Two corner rollers of a pool cleaner, each made of two halves, fend it off walls; this is the outer half, 60,000 a year. Measured along the axis from the joint, an 8.2 mm fixed spindle ends 8.1 mm inside this half, and a 5.2 mm pin runs on through it to a head 6.5 mm across and 2 mm high, whose underside at 11.9 mm keeps the roller on. The inner half is ABS, 32 mm in diameter with a 2.5 mm rim, and meets this one with two tongues 1.2 mm long and two rebates 1.4 mm deep; the pair turns slowly in sandy pool water, may fill with it, and takes 30 N across the axis, half of it here.

The half has to run on the spindle and yet be held by a head that is smaller than the spindle, so its bore is stepped. It is 8.5 mm over the spindle, then 5.5 mm from 9 mm outward. That clears the spindle's end by 0.9 mm and leaves the 6.5 mm head a ledge to bear on. The ledge lies at 11.5 mm, 0.5 mm proud of the outer face, which gives 0.4 mm of play under the head.

A collar 9 mm across surrounds the head and shields its edge. It stands 2 mm above the ledge and 2.5 mm above the outer face.

ABS welds to the ABS inner half, and the tongues and rebates stop the halves from turning on each other. The weld is ultrasonic, and a flat joint face would spread its energy over a width of 1.1 mm and melt unevenly. So a pointed ridge runs all round the rim's joint face, 0.3 mm high and 0.6 mm wide at its foot, on a circle of 30.5 mm diameter, midway between the rebates and the rim's outer edge. It melts against the inner half's rim, which stays flat. The rim is 2.5 mm thick and slightly crowned, with a 2 mm edge radius. The hub starts 0.6 mm short of the joint, so water can flood the hollow. A stepped core pin forms the bore in a simple injection mould.

The part in OpenSCAD (millimetres):

```openscad
// Roller front. The outer half of a side roller: it runs on the arm's spindle, and the axle's head keeps it on.

$fn = 96;
eps = 0.01;

WALL = 2.5;
DRAFT = 0.6;  // ribs, bores and hidden walls
PLAY = 0.3;  // on the diameter of moulded running fits
ROLLER_D = 32;
ROLLER_W = 23;
ROLLER_CROWN = 0.6;
ROLLER_EDGE_R = 2;
HUB_D = 8.5;
HUB_H = 0.5;
AXLE_D = 5.2;
AXLE_HEAD_D = 6.5;
CUP_D = 9;  // round the axle's head on a side roller
CUP_H = 2;
CUP_EDGE_R = 0.4;
SPINDLE_D = 8.2;
WIDE_HUB_D = 12;
LAP = 1.2;
MELT_D = 30.5;  // the ridge that melts in the weld
MELT_W = 0.6;
MELT_H = 0.3;

r = ROLLER_D / 2;
face = ROLLER_W / 2 - HUB_H;
inner = r - WALL;

function on_circle(c, radius, a) = c + radius * [cos(a), sin(a)];

function arc(c, radius, from, to, n = 24) =
    [for (i = [0:n]) on_circle(c, radius, from + (to - from) * i / n)];

// The centre of the circle through three points
function centre(p, q, s) =
    let (u = q - p, v = s - p, d = 2 * (u[0] * v[1] - u[1] * v[0]))
    p + [v[1] * (u * u) - u[1] * (v * v), u[0] * (v * v) - v[0] * (u * u)] / d;

module ring(inside, outside) {
    difference() {
        circle(outside);
        circle(inside);
    }
}

// The hub runs on the spindle, and the face lets the axle out.
module section() {
    bore = (SPINDLE_D + PLAY) / 2;
    hole = (AXLE_D + PLAY) / 2;

    // the crowned tread, and the round that leads from it to the face
    foot = [r, 0.2];
    c = centre(foot, [r - ROLLER_CROWN / 3, face / 2], [r - ROLLER_CROWN, face]);
    crown_r = norm(foot - c);
    edge_z = face - ROLLER_EDGE_R;
    edge = [c[0] + sqrt(pow(crown_r - ROLLER_EDGE_R, 2) - pow(edge_z - c[1], 2)), edge_z];
    low = atan2(foot[1] - c[1], foot[0] - c[0]);
    high = atan2(edge[1] - c[1], edge[0] - c[0]);
    steps = 12;

    polygon(concat(
        [
            [HUB_D / 2, face],
            [HUB_D / 2 - HUB_H, ROLLER_W / 2],
            [hole, ROLLER_W / 2],
            [hole + 0.05, face - 2],
            [bore, face - 2],
            [bore + face * tan(DRAFT), 0.6],
            [WIDE_HUB_D / 2, 0.6],
            [WIDE_HUB_D / 2 + 0.2, face - 2],
            [inner - 0.3, face - 2],
            [inner, 0],
            [r - 0.2, 0]
        ],
        [for (i = [0:steps - 1]) on_circle(c, crown_r, low + (high - low) * i / steps)],
        arc(edge, ROLLER_EDGE_R, high, 90)
    ));
}

// Two halves are welded rim to rim; water floods them between the hubs.
module half_roller() {
    difference() {
        union() {
            rotate_extrude() section();
            // the rims interlock by two tongues and two rebates
            for (a = [0, 180])
                rotate(a)
                    translate([0, 0, -LAP])
                        linear_extrude(LAP + eps)
                            intersection() {
                                ring(inner, inner + LAP - 0.1);
                                translate([0.3, 0.3]) square(r);
                            }
        }
        for (a = [90, 270])
            rotate(a)
                translate([0, 0, -eps])
                    linear_extrude(LAP + 0.2 + eps)
                        intersection() {
                            ring(inner - 1, inner + LAP);
                            square(r);
                        }
    }
}

module cup() {
    bore = AXLE_HEAD_D / 2 + PLAY;
    top = ROLLER_W / 2 + CUP_H;
    lean = atan(0.1 / (top - face));
    round_c = [CUP_D / 2 + CUP_EDGE_R * tan(lean) - CUP_EDGE_R / cos(lean), top - CUP_EDGE_R];

    rotate_extrude()
        polygon(concat(
            [[bore, face - eps], [CUP_D / 2 + 0.1, face - eps]],
            arc(round_c, CUP_EDGE_R, lean, 90, 12),
            [[bore, top]]
        ));
}

module melt_ridge() {
    rotate_extrude()
        polygon([
            [(MELT_D - MELT_W) / 2, eps],
            [(MELT_D - MELT_W) / 2, 0],
            [MELT_D / 2, -MELT_H],
            [(MELT_D + MELT_W) / 2, 0],
            [(MELT_D + MELT_W) / 2, eps]
        ]);
}

union() {
    half_roller();
    cup();
    // only this half has the ridge; the inner half's rim is flat
    melt_ridge();
}
```
